We need the panel that closes one end of a switch box and carries the parts a user moves. Depths run from the box's outer back face, heights from the door's lower edge. The box is a 1.5 mm steel U, 4 to 203 high inside and 150.5 deep, painted after joining.

At (depth, height): the handle's 28 mm journal turns at (85, 130). Pins with 4 mm tails sit at (131, 132.5) for the latch, (59.4, 150.8) for the handle stop, (85, 42) for a link, and (11, 12.5) and (50, 12.5) for the clamp. The latch's 5 mm stop pin passes through the panel, swinging 20° about the latch pin from (134, 119.5) towards the back. A hook takes 5 mm rivets at (11, 151) and (11, 185).

A 150 N pull, 104.5 mm from the hub, ends on the handle stop. Make 3,000 a year.

The panel has to join a thin steel U on three sides, so I use the same 1.5 mm DC01, laser cut, with three flanges bent inward. They reach 16 mm in and lie against the U's top, bottom and back for spot welding. They stop short of one another at the corners, so no two bends meet.

The stop pin stands 33 mm from the hub and takes 150 × 104.5 / 33 = 475 N. Its 4 mm tail bears on the sheet with 475 / (4 × 1.5) = 79 MPa, which mild steel holds without a doubler.

Paint narrows every hole. The pin holes are therefore 4.3 mm and the rivet holes 5.3 mm, each with 0.2 mm for paint. The journal's hole is 28.4 mm. A curved slot, 5.4 mm wide, lets the latch's stop pin swing 20° and stops it at both ends.

The part in CadQuery (millimetres):

```python
"""Handle end."""

from math import atan2, cos, degrees, hypot, radians, sin
import cadquery as cq

SHEET, SHEET_R = 1.5, 1  # enclosure steel and its inner bend radius
PLAY, PAINT = 0.2, 0.2  # a painted hole is cut this much larger
HEIGHT = 202
DEPTH = 152
DOOR_GAP = 1
FLANGE = 16
BOTTOM = SHEET + DOOR_GAP
TOP = BOTTOM + HEIGHT
MOUTH = DEPTH - SHEET
PIN_TAIL = 4
RIVET_HOLE = 5.1
DOWEL_D = 5
HASP = (-131, 132.5)
HASP_SWING = 20
HASP_STOP = (-3, -13)
HOOK_TOP = 193
END_HOOK_RIVETS = [(-11, -8), (-11, -42)]
CLAMP_Z = 12.5
CLAMP_PINS = (-11, -50)
HUB = (-85, 130)
HANDLE_TILT = 39
JOURNAL_D = 28
HANDLE_STOP_R = 33
LINK_GUIDE = (-85, 42)


def polar(radius, angle):
    return (radius * cos(radians(angle)), radius * sin(radians(angle)))


stop_y, stop_z = polar(HANDLE_STOP_R, HANDLE_TILT)
HANDLE_STOP = (HUB[0] + stop_y, HUB[1] + stop_z)


def discs(points, d):
    return cq.Workplane("YZ").pushPoints(points).circle(d / 2).extrude(SHEET)


def swing_slot(centre, pin, angle, width):
    """The track of a pin that swings about a centre."""
    radius, start = hypot(*pin), degrees(atan2(pin[1], pin[0]))
    inner, outer = radius - width / 2, radius + width / 2
    middle, end = start + angle / 2, start + angle
    return (
        cq.Workplane("YZ", origin=(0, *centre))
        .moveTo(*polar(outer, start))
        .threePointArc(polar(outer, middle), polar(outer, end))
        .tangentArcPoint(polar(inner, end), relative=False)
        .threePointArc(polar(inner, middle), polar(inner, start))
        .tangentArcPoint(polar(outer, start), relative=False)
        .close()
        .extrude(SHEET)
    )


def make_hinge_end():
    low, high, relief = BOTTOM + SHEET, TOP - SHEET, 5
    channel = (
        cq.Workplane("XZ", origin=(0, -relief, 0))
        .polyline([
            (0, low), (FLANGE, low), (FLANGE, low + SHEET), (SHEET, low + SHEET),
            (SHEET, high - SHEET), (FLANGE, high - SHEET), (FLANGE, high), (0, high),
        ])
        .close()
        .extrude(MOUTH - relief)
        .edges("|Y").edges(">>X[1]").fillet(SHEET_R)
        .edges("|Y").edges("<X").fillet(SHEET_R + SHEET)
    )
    flange = (
        cq.Workplane("XY", origin=(0, 0, BOTTOM + relief))
        .polyline([
            (0, -FLANGE), (SHEET, -FLANGE), (SHEET, -2 * SHEET),
            (FLANGE, -2 * SHEET), (FLANGE, -SHEET), (0, -SHEET),
        ])
        .close()
        .extrude(HEIGHT - 2 * relief)
        .edges("|Z").edges(">>X[1]").edges(">Y").fillet(SHEET_R)
        .edges("|Z").edges("<X").edges(">Y").fillet(SHEET_R + SHEET)
    )
    return channel.union(flange)


result = (
    make_hinge_end()
    .cut(discs([HUB], JOURNAL_D + 2 * PLAY))
    .cut(discs([HASP, LINK_GUIDE, HANDLE_STOP, *[(y, CLAMP_Z) for y in CLAMP_PINS]], PIN_TAIL + 0.1 + PAINT))
    .cut(discs([(y, HOOK_TOP + z) for y, z in END_HOOK_RIVETS], RIVET_HOLE + PAINT))
    .cut(swing_slot(HASP, HASP_STOP, HASP_SWING, DOWEL_D + 2 * PLAY))
)
```
